- Clamps the inner rings of a preloaded bearing pair on a robot's hollow tool flange, and carries the running track for the front lip seal.
- Datum: the front face of the outer bearing's inner ring; distances run forward.
- Shaft: M64 × 1 thread. Bearing bore 65 mm; the inner ring is about 71 mm across.
- Seal: 70 × 80 × 5 mm, from 4.5 to 9.5 mm, its lip at about 6 mm.
- A disc that turns with the shaft starts at 11 mm.
- Speed: 1,356°/s, or 226 rpm, both ways.
- Grease inside, spatter and spray outside.
- 300 a year.

One ring does both jobs, because there are only 11 mm between the bearing and the disc. The nut is 10.5 mm long, which leaves 0.5 mm free.

Its outside is the seal's 70 mm track, ground smooth. At 226 rpm the lip runs at π × 0.07 × 3.8 = 0.8 m/s. That is slow, but spatter and spray bring grit, which would wear a groove in soft C45 steel. So the track is induction-hardened to 55 HRC, about 1 mm deep, from 4 to 8 mm, before the last cuts and the grinding. Even then grit may wear the track in time. Spanner slots in the outside would cut the lip, so the key's two slots are milled 1.5 mm deep into the front face, 2.5 mm clear of it. They still break out through the outside at the front edge, and the seal comes on over them with its cap. Their corners could nick the lip, so the seal is slid on over a thin tapered sleeve. This stops against the nut's front face, covers the slots back to 8 mm, and is drawn off forward afterwards.

Face, thread and track are turned in one chucking. The face then presses squarely on the inner ring, and the track runs true with the thread. Over an M64 thread the wall is 3 mm, and the nut bears on the ring between 65 and 70 mm.

The shaft reverses all day, and if the nut works loose, the bearings lose their preload. So it is locked with a few drops of low-strength threadlocker, which the key can still break. Both threads are degreased, and the drops go on the nut's thread from 6 to 9 mm: away from the bearing, but not on the front 1.5 mm, which stands out past the end of the shaft's thread. They cure before the shaft is run.

The model, in build123d:

```python
"""Flange nut. x runs forward along the shaft's axis; the brief's datum, the inner ring's front face, is at x = 84."""

import math
from collections import namedtuple
from build123d import *

STOCK = 3  # left on cast faces that are machined
DRAFT = 1.5
LEAD_IN = 0.5


def front(x, y=0, z=0):
    """A plane across x that looks forward; its sketch axes are y and z."""
    return Plane((x, y, z), (0, 1, 0), (1, 0, 0))


def polar(radius, angle):
    return radius * math.cos(math.radians(angle)), radius * math.sin(math.radians(angle))


def oblong(u0, u1, v0, v1, r):
    """The four corner circles of a rounded rectangle."""
    return [(u1 - r, v1 - r, r), (u0 + r, v1 - r, r), (u0 + r, v0 + r, r), (u1 - r, v0 + r, r)]


def slope(height, angle=DRAFT):
    return abs(height) * math.tan(math.radians(angle))


Facing = namedtuple("Facing", "plane outline above", defaults=[STOCK])  # an open face
Pocket = namedtuple("Pocket", "plane outline above")  # a floor with walls round it
Nose = namedtuple("Nose", "plane r above")  # a round on the end of an upright blade that points along x
Seat = namedtuple("Seat", "plane steps above blind", defaults=[STOCK, False])  # a stepped bore; steps: (diameter, depth), with H7 behind those that fit
Mouth = namedtuple("Mouth", "plane d")  # the lead-in of a bore that is cut from its other end
Spigot = namedtuple("Spigot", "plane d height outer")  # a face with a pilot standing on it
BackFace = namedtuple("BackFace", "plane radius arcs d depth width")  # seats for screw heads behind a flange: a disc cutter runs along each arc
Flats = namedtuple("Flats", "plane width d depth")  # two spanner flats on a collar of diameter d
Holes = namedtuple("Holes", "plane spots d depth kind head above run", defaults=["drilled", None, 0, 0])
PITCH = {3: 0.5, 4: 0.7, 5: 0.8, 6: 1, 8: 1.25, 10: 1.5, 12: 1.75, 14: 2, 36: 1.5}
WRIST_X = (58, 94)
FLANGE_BEARING = (65, 85, 10)
FLANGE_BEARING_X = 64
FLANGE_SEAL = (70, 80, 5)
NUT_THREAD = (64, 1)  # low-strength threadlocker from x = 90 to 93, where the shaft's thread ends
NUT_X = (FLANGE_BEARING_X + 2 * FLANGE_BEARING[2], WRIST_X[1] + 0.5)
Round = namedtuple("Round", "plane outside inside")
C = LEAD_IN
# The seal's track is induction-hardened to 55 HRC from x = 88 to 92, then ground
FLANGE_NUT = Round(front(0), [(FLANGE_SEAL[0], NUT_X[0]), (FLANGE_SEAL[0], NUT_X[1] - C), (FLANGE_SEAL[0] - 2 * C, NUT_X[1])], [(NUT_THREAD[0] - NUT_THREAD[1], x) for x in NUT_X])
NUT_SLOTS = [Pocket(front(NUT_X[1] - 1.5), [(*polar(r, a), 4) for r in (28, 39)], 1.5) for a in (0, 180)]  # for its key; a sleeve covers them while the seal goes on


def tangents(circles):
    """A band laid anticlockwise round circles (u, v, r), with r < 0 for a hollow: for each, where it runs on, its middle, and where it runs off."""
    normals = []
    for (u, v, r), (u2, v2, r2) in zip(circles, circles[1:] + circles[:1]):
        normals.append(math.atan2(v2 - v, u2 - u) - math.acos((r - r2) / math.hypot(u2 - u, v2 - v)))
    arcs = []
    for (u, v, r), on, off in zip(circles, normals[-1:] + normals[:-1], normals):
        sweep = (off - on) % math.tau if r >= 0 else -((on - off) % math.tau)
        arcs.append([(u + r * math.cos(a), v + r * math.sin(a)) for a in (on, on + sweep / 2, off)])
    return arcs


def band(circles, plane=Plane.XY):
    """The closed outline of lines and arcs round those circles."""
    arcs = [[plane.from_local_coords(p) for p in arc] for arc in tangents(circles)]
    edges = []
    for (_, _, r), arc, following in zip(circles, arcs, arcs[1:] + arcs[:1]):
        if r:
            edges.append(Edge.make_three_point_arc(*arc))
        edges.append(Edge.make_line(arc[2], following[0]))
    return Wire(edges)


def prism(circles, plane, z0, z1):
    return Solid.extrude(Face(band(circles, plane.offset(z0))), plane.z_dir * (z1 - z0))


def rod(d, plane, z0, z1):
    return Solid.make_cylinder(d / 2, abs(z1 - z0), plane.offset(min(z0, z1)))


def turned(profile, plane=Plane.XY, angle=360):
    """The solid of a closed half section (diameter, z), or (diameter, z, corner radius), about the plane's normal."""
    spots = [plane.from_local_coords((p[0] / 2, 0, p[1])) for p in profile]
    section = Face(Wire.make_polygon(spots))
    for p, spot in zip(profile, spots):
        if len(p) > 2:
            section = section.fillet_2d(p[2], [min(section.vertices(), key=lambda v: (Vector(v) - spot).length)])
    return Solid.revolve(section, angle, Axis(plane.origin, plane.z_dir))


def cut(*solids):
    add(list(solids), mode=Mode.SUBTRACT)


def bore_of(seat, less=0):
    """The room of a stepped bore, with lead-ins on its fits; with less, the smaller, drafted room that is cast."""
    profile, z = [(0, seat.above + 1)], seat.above + 1
    for k, (d, depth, *fit) in enumerate(seat.steps):
        mouth = z if k else 0
        if less:
            floor = less - depth if k < len(seat.steps) - 1 or seat.blind else -depth - 1
            profile += [(d - 2 * less, z), (d - 2 * less - 2 * slope(z - floor), floor)]
        else:
            floor = -depth
            profile += [(d + 2 * LEAD_IN, z), *[(d + 2 * LEAD_IN, mouth)] * (not k), (d, mouth - LEAD_IN), (d, floor)] if fit else [(d, z), (d, floor)]
        z = floor
    return turned([*profile, (0, z)], seat.plane)


def hole_of(holes, spot):
    d, up, end = holes.d, holes.above, -holes.depth
    if isinstance(holes.head, tuple):
        mouth = [(holes.head[0], up), (holes.head[0], -holes.head[1]), (d, -holes.head[1])]
    elif holes.head:
        mouth = [(holes.head, 0), (d, (d - holes.head) / 2)]
    else:
        mouth = [(d, up)]
    core, run_out = d - PITCH.get(d, 0), min(end - 2.5 * PITCH.get(d, 0), -holes.run)
    foot = [(core, end), (core, run_out), (0, run_out - 0.3 * core * bool(holes.run))] if holes.kind == "tapped" else [(0, end - 0.3 * d * (holes.kind == "pointed"))]
    return turned([(0, up), *mouth, (d, end), *foot], Plane(holes.plane.from_local_coords(spot), holes.plane.x_dir, holes.plane.z_dir))


def arc_slot(plane, radius, a, b, width, height):
    at = lambda angle, turn: plane.from_local_coords(Vector(polar(radius, angle)) + Vector(polar(width / 2, angle + turn)))
    arcs = [[at(t, 0) for t in (a, (a + b) / 2, b)], [at(b, t) for t in (0, 90, 180)], [at(t, 180) for t in (b, (a + b) / 2, a)], [at(a, t) for t in (180, 270, 0)]]
    return Solid.extrude(Face(Wire([Edge.make_three_point_arc(*arc) for arc in arcs])), plane.z_dir * height)


def room_of(f):
    """What a machined feature takes away."""
    if isinstance(f, (Facing, Pocket)):
        return [prism(f.outline, f.plane, 0, f.above + 1)]
    if isinstance(f, Nose):
        return [prism([(0, 3 * f.r, 0), (0, 0, -f.r), (0, -3 * f.r, 0), (4 * f.r, -3 * f.r, 0), (4 * f.r, 3 * f.r, 0)], f.plane, 0, f.above + 1)]
    if isinstance(f, Seat):
        return [bore_of(f)]
    if isinstance(f, Mouth):
        return [turned([(0, 0), (f.d + 2 * LEAD_IN, 0), (f.d - 2 * LEAD_IN, -2 * LEAD_IN), (0, -2 * LEAD_IN)], f.plane)]
    if isinstance(f, Spigot):
        over = f.height + STOCK + 1
        return [turned([(0, f.height), (f.d - 2 * LEAD_IN, f.height), (f.d, f.height - LEAD_IN), (f.d, 0), (f.outer, 0), (f.outer, over), (0, over)], f.plane)]
    if isinstance(f, Flats):
        return [prism(oblong(-f.d, f.d, v, v + f.d / 2, 0), f.plane, -f.depth, 0) for v in (f.width / 2, -f.width / 2 - f.d / 2)]
    if isinstance(f, BackFace):
        return [arc_slot(f.plane.offset(-f.depth - f.width), f.radius, *arc, f.d, f.width) for arc in f.arcs]
    return [hole_of(f, s) for s in f.spots]


def machine(*features):
    """Cuts the faces and bores, then the holes, from the part that is being built."""
    for holes in (False, True):
        if rooms := [room for f in features if isinstance(f, Holes) == holes for room in room_of(f)]:
            cut(*rooms)


def blank(shape):
    """A turned piece as it leaves the lathe."""
    plane, inside = shape.plane, shape.inside or [(0, shape.outside[0][1]), (0, shape.outside[-1][1])]
    with BuildPart(mode=Mode.PRIVATE) as part:
        with BuildSketch(Plane(plane.origin, plane.x_dir, -plane.y_dir)):
            with BuildLine():
                Polyline([(d / 2, z) for d, z in shape.outside + inside[::-1]], close=True)
            make_face()
        revolve(axis=Axis(plane.origin, plane.z_dir))
    return part.part


def lathe_piece(shape, *features, less=()):
    with BuildPart() as part:
        add(blank(shape))
        if less:
            cut(*less)
        machine(*features)
    return part.part


result = lathe_piece(FLANGE_NUT, *NUT_SLOTS, less=[rod(NUT_THREAD[0], front(0), *NUT_X)])
```
